Enclose the servo motor at a linear axis's end in a tube. Its front is at y = 0, on the housing; x is from the centreline and z from the machine bed.

At the front a mount flange, 129 x 64 with 5.2 corners, centred at z 34.5, is 4.5 thick. The tube must press on its rear face for heat and earth, and not on the housing. At y 132 a flat rear cap closes the tube. The cap is cut away outside x ±62 below z 16, and no opening may show there.

Four hexagon rods, 6 across flats, run the whole length at x ±52, z 8 and 61, and pull cap and tube forward with about 1.5 kN each. The motor is 60 square; its plugs reach x 49. Stay above the bed and below z 78. The motor loses 33 W. Yearly need: 3,000.

A constant section with rod channels inside suits a hollow extrusion. I choose 6063-T6, which also spreads the motor's heat. The tube is 132 mm wide, 67 high and 131.8 long, with 2.5 mm walls.

Each rod runs in a 7.4 mm port that opens inward through a 4.5 mm mouth. The rod is 6.9 mm over its corners, so it slides through but cannot fall out sideways.

The front is rebated 129.6 x 64.6 mm to take the mount's flange with 0.3 mm of play. The rebate's step presses on the flange, while the thin lip round it stops 0.2 mm short of the housing. That sends the whole clamping force through the joint that needs it.

Low on both sides the wall thickens inward to x 61, so it closes the corners that the cap leaves open. The tube is anodised before its ends are machined, which leaves the contact faces bare for earth.

CAD program (CadQuery, mm):

```python
"""Motor cover."""

import cadquery as cq

COVER_L = 132
AXIS_Z = 34.5  # the motor's axis
MOUNT_W = 129
MOUNT_H = 64
MOUNT_R = 5.2
MOUNT_RIM = 4.5
COVER_X, COVER_Z0, COVER_Z1 = 66, 1, 68
COVER_WALL = 2.5
REBATE_PLAY = 0.3  # round the mount's flange
REBATE = (MOUNT_W + 2 * REBATE_PLAY, MOUNT_H + 2 * REBATE_PLAY, MOUNT_R + REBATE_PLAY)
COVER_GAP = 0.2  # its lip stands clear of the housing, so that the step bears on the mount
COVER_TOP = [(COVER_X, COVER_Z1 - 2.5, 2), (COVER_X - 2.5, COVER_Z1, 2)]
COVER_SECTION = [(COVER_X, COVER_Z0, 2)] + COVER_TOP
TIE_X, TIE_Z = 52, 26.5  # tie rods, from the axis
TIE_ZS = (AXIS_Z - TIE_Z, AXIS_Z + TIE_Z)
PORT_D, PORT_R, PORT_MOUTH = 7.4, 5.6, 4.5  # the rods' ports in the cover
TIES = [(s * TIE_X, z) for s in (1, -1) for z in TIE_ZS]
NOTCH_X, NOTCH_Z = 62, 16


def across(y, z=0):
    """The plane of a section at y; it looks toward -y, so extrusions run forward to the housing."""
    return cq.Workplane("XZ", origin=(0, y, z))


def outline(corners):
    """A face through the corners, each rounded to its radius."""
    points = [(u, v) for u, v, _ in corners]
    face = cq.Sketch().polygon(points + points[:1])
    for u, v, radius in corners:
        face = face.vertices(cq.NearestToPointSelector((u, v, 0))).fillet(radius).reset()
    return face


def symmetric(half):
    return outline(half + [(-c[0], *c[1:]) for c in reversed(half)])


def cover_cavity():
    side, floor, roof = COVER_X - COVER_WALL, COVER_Z0 + COVER_WALL, COVER_Z1 - COVER_WALL
    lower, upper = [  # ports for the tie rods
        [(TIE_X - PORT_R, wall, 1), (TIE_X - PORT_R, tip, 5), (TIE_X + PORT_R, tip, 5), (TIE_X + PORT_R, wall, 1)]
        for wall, tip in ((floor, TIE_ZS[0] + PORT_R), (roof, TIE_ZS[1] - PORT_R))
    ]
    flank = [(NOTCH_X - 1, floor, 1), (NOTCH_X - 1, NOTCH_Z + 1, 1), (side, NOTCH_Z + 1, 1), (side, roof, 2.5)]  # thicker behind the rear cap's notch
    return symmetric(lower + flank + upper[::-1])


length = COVER_L - COVER_GAP
rod_ports = across(COVER_L).pushPoints(TIES).circle(PORT_D / 2).extrude(length)
port_mouths = (
    across(COVER_L)
    .pushPoints([(TIE_X, AXIS_Z), (-TIE_X, AXIS_Z)])
    .rect(PORT_MOUTH, 2 * TIE_Z)
    .extrude(length)
)
rebate = (  # takes the mount's flange
    across(MOUNT_RIM, AXIS_Z)
    .rect(REBATE[0], REBATE[1])
    .extrude(MOUNT_RIM)
    .edges("|Y")
    .fillet(REBATE[2])
)

cover = (
    across(COVER_L)
    .placeSketch(symmetric(COVER_SECTION))
    .extrude(length)
    .cut(across(COVER_L).placeSketch(cover_cavity()).extrude(length))
    .cut(rod_ports)
    .cut(port_mouths)
    .cut(rebate)
)

result = cover
```
